Please design the toothed key that locks a combination shackle. It sits in a groove in the 6 mm leg, 2.1 mm wide and 48.1 mm long, whose floor lies 0.3 mm past the leg's axis. Heights are from the groove's square lower end, which moves with the leg.

Four code rings surround the leg at 9.2 mm pitch. Each is 3.1 mm thick with a 6.3 mm bore and a gap 2.6 mm wide out to radius 4.8. Shut, the lowest ring's underside is at 5.3 mm. With the gaps in line the leg rises 6 mm; it must then turn freely between the rings. At that point a wall at 47.3 mm has to stop the lift, and a ledge at 44.7 mm, with a slot 2.9 mm wide for the way up, has to keep the leg up once it is turned; the room there has a 5 mm radius. One wrong ring may have to hold 1 kN alone. Outdoor use, 100,000 a year.

One flat piece can do all of this, so I blank it in a single stroke from 2 mm C45 strip, harden it to 50 HRC, then nickel plate and bake it.

Four teeth reach radius 4.5, inside the gaps' 4.8. Each is 2.2 mm tall. Shut, it stands 0.2 mm under its ring; lifted, it is 0.5 mm above it, so the leg turns without touching. A fifth tooth of the same size, from 45.0 to 47.2 mm, meets the wall and then rides over the ledge.

The back is 3.1 mm high and ends at 2.8 mm from the axis, just under the leg's round surface at the groove's edge. One tooth at 1 kN presses the bar against the groove's end, off centre: 1000/6.2 + 1000 × 2.4/3.2 ≈ 910 MPa. That is why it is hardened. Corners have 0.3 mm radii, which ease the stress at the teeth's roots.

The part in FreeCAD (millimetres):

```python
"""Tooth bar. A feather key with five square teeth; the code rings and the leg's guides keep it in its groove, the keyway.

y runs up from the lock's bottom edge, with the leg lifted: the groove's lower end, the brief's zero, is at y = 42.
"""

import FreeCAD as App
import Part
from FreeCAD import Vector

HEIGHT = 91
WALL = 1.8
BAR = 6
RESET_IDLE = 0.5
TOOTH_W = 2
TOOTH_L = 2.2
TOOTH_TIP = 4.5
TOOTH_R = 0.3
TOOTH_ROOT = 2.8
KEYWAY_DEPTH = 3.3
DIALS = 4
PITCH = 9.2
DIAL_Y0 = 39.8
DIAL_Y = [DIAL_Y0 + i * PITCH for i in range(DIALS)]
STACK_Y = (DIAL_Y[0] - PITCH / 2, DIAL_Y[-1] + PITCH / 2)
INDEX_Y = HEIGHT - WALL - TOOTH_L / 2
TOOTH_Y = [STACK_Y[0] + (i + 1) * PITCH + RESET_IDLE + TOOTH_L / 2 for i in range(DIALS)] + [INDEX_Y]
KEYWAY_Y = (TOOTH_Y[0] - 4, INDEX_Y + TOOTH_L / 2 + 0.9)


def tooth_bar_outline():
    """Its corners; x runs out from the leg's axis."""
    flanks = [(x, y + side * TOOTH_L / 2) for y in TOOTH_Y
              for x, side in ((TOOTH_ROOT, -1), (TOOTH_TIP, -1), (TOOTH_TIP, 1), (TOOTH_ROOT, 1))]
    floor = BAR / 2 - KEYWAY_DEPTH
    return [(floor, KEYWAY_Y[0]), (TOOTH_ROOT, KEYWAY_Y[0]), *flanks[:-1], (floor, flanks[-1][1])]


corners = [Vector(x, y, 0) for x, y in tooth_bar_outline()]
outline = Part.makePolygon(corners + corners[:1])
bar = Part.Face(outline).extrude(Vector(0, 0, TOOTH_W))
upright_edges = [e for e in bar.Edges if e.BoundBox.ZLength > TOOTH_W / 2]
result = bar.makeFillet(TOOTH_R, upright_edges)
Part.show(result)
```
